Hoses and cables for a robot's gripper, a bundle up to 40 mm thick, run through the middle of its forearm. They must be kept apart from the motor wiring around them, and coolant that enters with them must not reach it. Measured from the rear end, a flange with a 56.1 mm socket 5 mm deep holds the liner, which is glued in. Its front end, at 934 mm, floats in a bored seat of 56.4 mm that begins 18 mm before that end, where a wider cone leads into it. In between, a 68 mm bore also has to pass two flat cables, together 4 mm thick. The liner turns with the forearm and carries about 1 kg of hose per metre. Annual quantity: 1,000.

The socket sets the outside at 56 mm, which leaves 6 mm beside it for the 4 mm of flat cable. A 50 mm bore gives the bundle 10 mm of play. I take 6063-T6 tube, light and smooth inside, and turn its ends and one groove.

With the hoses in it, the pipe sags only 0.02 mm over its length, so the 3 mm wall is set by the groove. That groove is 2.7 mm wide and 53.2 mm at the bottom, 8 mm from the front end, and leaves 1.6 mm of metal.

It holds an O-ring of 2 mm cord. In the seat the cord has (56.4 − 53.2)/2 = 1.6 mm, a squeeze of a fifth. The ring seals, centres the pipe and lets it grow with heat. At the rear the glue seals, in a gap of 0.05 mm all round. Both ends have 0.5 mm chamfers, so that hoses do not catch.

The model, in FreeCAD:

```python
"""Guide pipe, along z: its rear end, the brief's datum, is at z = 132 and its front end at z = 1066."""

import FreeCAD as App
import Part
from FreeCAD import Vector


def ring(bore, outside, z0, z1, edge=0):
    """A ring with chamfered edges."""
    base, height = Vector(0, 0, z0), z1 - z0
    shape = Part.makeCylinder(outside / 2, height, base).cut(Part.makeCylinder(bore / 2, height, base))
    if edge:
        shape = shape.makeChamfer(edge, [e for e in shape.Edges if isinstance(e.Curve, Part.Circle)])
    return shape


J4_REAR = 132
GUIDE_PIPE = 56
PASSAGE = 50
GUIDE_END = 1066
GUIDE_RING_AT = GUIDE_END - 8
GUIDE_GROOVE = (53.2, 2.7)

pipe = ring(PASSAGE, GUIDE_PIPE, J4_REAR, GUIDE_END, 0.5)
groove = ring(GUIDE_GROOVE[0], GUIDE_PIPE + 2, GUIDE_RING_AT - GUIDE_GROOVE[1] / 2, GUIDE_RING_AT + GUIDE_GROOVE[1] / 2)

result = pipe.cut(groove)
Part.show(result)
```
